We need a corner piece that joins two frame members of a kit robot at a right angle. Each member ends in a flat face with a 9.5 mm square hole in it, 13 mm deep and open at the back, with 0.4 mm chamfers at both ends. The axes of the two holes lie in one level plane and cross at 90 degrees, at a point 17.8 mm in front of each end face. Pupils push the joint together by hand and free it with a firm pull. If the 1.1 kg robot is lifted by one side, each corner sees up to 0.26 N m of vertical bending. 800 a year, for indoor use.

A quarter ring of 17.8 mm mean radius meets both end faces squarely. Its section is 9.55 mm square with 0.7 mm chamfers. At each end a plug enters the hole as two prongs, 2.2 mm thick, with a slot between them. Their barbs stand out 0.35 mm and click into the chamfer at the back of the hole; sloped flanks let a firm pull free them. A collar 12.5 mm wide stops the plug against the face, since the ring's own section would hardly bear beside the hole. The prongs are the weakest place: 260 N mm on 2 x 2.2 x 9.55² / 6 = 67 mm³ gives 3.9 MPa, little for PETG. I print it lying flat, so that ring and prongs both bend within the layers.

The part in OpenSCAD (millimetres):

```openscad
// Corner link. A quarter ring about Z, with a collar and a barbed plug at each end.

$fn = 96;

LONG_DOWEL = 152.4;  // 6 inch
CONNECTOR_T = 13;
PLUG = 9.55;
PRONG_T = 2.2;
BARB = 0.35;
BARB_OUT = 1.6;
LEAD_IN = 0.4;
TRUSS_AT = 94;  // from the middle of the robot to the middle of each truss
CORNER_R = TRUSS_AT - LONG_DOWEL / 2;
COLLAR_W = 12.5;
COLLAR_T = 1.6;
LINK_CHAMFER = 0.7;
eps = 0.01;

// The corners of an outline that is symmetric about Y, from those of its right side.
function mirrored(side) =
    concat(side, [for (i = [len(side) - 1 : -1 : 0]) [-side[i][0], side[i][1]]]);

// Two prongs that stand on z = 0; their barbs click into the far lead-in of a socket so deep, and a firm pull frees them
module barbed_plug(depth) {
    side = PLUG / 2;
    tip = depth + BARB_OUT;
    seat = depth - LEAD_IN + 0.1;
    slot_r = PLUG / 2 - PRONG_T;
    rotate([90, 0, 0])
        linear_extrude(PLUG, center = true)
            difference() {
                // the foot sinks into the collar by eps
                polygon(mirrored([
                    [side, -eps],
                    [side, seat],
                    [side + BARB, seat + BARB],
                    [side + BARB, depth + 0.3],
                    [side - 0.3, tip]
                ]));
                hull()
                    for (y = [0.4 + slot_r, tip + slot_r])
                        translate([0, y]) circle(slot_r);
            }
}

module section() {
    hull() {
        square([PLUG, PLUG - 2 * LINK_CHAMFER], center = true);
        square([PLUG - 2 * LINK_CHAMFER, PLUG], center = true);
    }
}

module link_end() {
    translate([CORNER_R, 0, 0])
        rotate([90, 0, 0]) {
            translate([-COLLAR_W / 2, -PLUG / 2, -COLLAR_T])
                cube([COLLAR_W, PLUG, COLLAR_T]);
            barbed_plug(CONNECTOR_T);
        }
}

union() {
    rotate_extrude(angle = 90)
        translate([CORNER_R, 0]) section();
    link_end();
    mirror([1, -1, 0]) link_end();
}
```
